Four control links in each drone, 160 a year, join a servo arm to the lever that it turns: two drive elevons, two drive folding legs. The pins are ground shoulders of 3 mm (f9), 86 mm apart, and each end lies in a fork with a slot of 3.4 mm. Arm and lever are equally long, so the link stays parallel to itself while they swing. The worst load is a stalled elevon servo, 3.2 N m on a 12 mm arm turned 25 degrees from square, which pushes or pulls with 294 N. Play at the pins shows up as flutter of the elevon. On its way the link passes a slot 6 mm wide.

With 294 N to carry over 86 mm, buckling is the first thing to check. A flat 6061 bar of 6 × 3 mm has 13.5 mm⁴ about its weak axis and buckles at π² × 69,000 × 13.5 / 86² = 1,240 N, over four times the load. It therefore stays straight-sided, with round ends.

Beside an eye, (6 − 3.03) × 3 = 8.9 mm² are left, which see 33 MPa. The thickness of 3 mm leaves 0.2 mm on each side in the forks and 1.5 mm in the slot on the way.

I cut the outline by laser from sheet. A laser-cut hole is too rough for a pin that must not rattle, so the eyes are drilled and reamed to 3.03 mm in a jig, which also sets their distance.

The model, in build123d:

```python
"""Short rod."""

from build123d import *

ELEVONS = {  # first and last x, y of the hinge at the first, its sweep, length of the rod
    "inner": (102, 876, 364, 0, 86),
    "outer": (989, 1775, 358, 3.5, 150),
}
ROD_T = 3
ROD_W = 6
EYE = 3.03
length = ELEVONS["inner"][4]
belly = None

with BuildPart() as link:
    with BuildSketch(Plane.YZ):
        with Locations((-length / 2, 0)):
            SlotCenterToCenter(length, ROD_W)
            if belly:
                Polygon(*[(way * u, way * v / 2) for way in (1, -1) for u, v in ((55, ROD_W), (30, belly), (-30, belly), (-55, ROD_W))], align=None)
        with Locations((0, 0), (-length, 0)):
            Circle(EYE / 2, mode=Mode.SUBTRACT)
    extrude(amount=ROD_T / 2, both=True)

result = link.part
```
